Four equal supports, 90 degrees apart, hold a pot above the side burner of a grill. They are joined to a loose ring that lies in the drip pan.

Datum: the centre of the pan's floor.
- The ring is 5 mm round stainless wire; its inner edge is at 82.5 mm radius.
- The burner head is 70 mm across and 30 mm high.
- The pan's rim is 58 mm up. Hot gas needs at least 8 mm between rim and pot.
- A lid closes over everything, its underside 68 mm up.
- Pots from 80 mm across must stand on all four supports.
- Load: a 70 N pot, which may rock onto two supports.
- Flame, spills and washing.

That makes 80,000 supports a year.

Rim and lid leave a narrow band for the pot: 66 to 68 mm above the floor. The finger's top is at 67 mm, which gives 9 mm for the gas and about 1 mm under the lid.

Wire does the whole job with one bend. It is 7 mm 304 stainless, the same steel as the ring, so the two weld readily. The upright stands on the pan's floor against the ring's inside, at 79 mm radius. A 10 mm bend turns it toward the centre, and it ends 22 mm from there, well inside the smallest pot's 40 mm radius.

If the pot rocks onto two fingers and bears at their tips, each carries 35 N on a 57 mm arm. On a modulus of 33.7 mm³ that is 59 MPa. The finger stands in the flame, and at 600 °C 304 yields at only about 100 MPa, against about 205 cold. That is why the wire is thicker than the ring's: 5 mm wire, with a 58 mm arm and a modulus of 12.3 mm³, would be at 165 MPa, which it bears cold, but which is some 1.65 times its hot yield, so it would bend. Strength when hot is to be tested.

The part in OpenSCAD (millimetres):

```openscad
// Trivet finger. The origin is the centre of its foot, on the pan's floor; the pan's centre is at x = -79.

$fn = 96;

WIRE_D = 7; // 5 mm wire would bend in the flame
TRIVET_HIGH = 63.5;
BEND_RADIUS = 10;
TIP_X = -57;
eps = 0.01;

module finger() {
    // leg
    cylinder(d = WIRE_D, h = TRIVET_HIGH - BEND_RADIUS + eps);

    // bend
    translate([-BEND_RADIUS, 0, TRIVET_HIGH - BEND_RADIUS])
        rotate([90, 0, 0])
            rotate_extrude(angle = 90)
                translate([BEND_RADIUS, 0])
                    circle(d = WIRE_D);

    // arm
    translate([TIP_X, 0, TRIVET_HIGH])
        rotate([0, 90, 0])
            cylinder(d = WIRE_D, h = -BEND_RADIUS - TIP_X + eps);
}

union() finger();
```
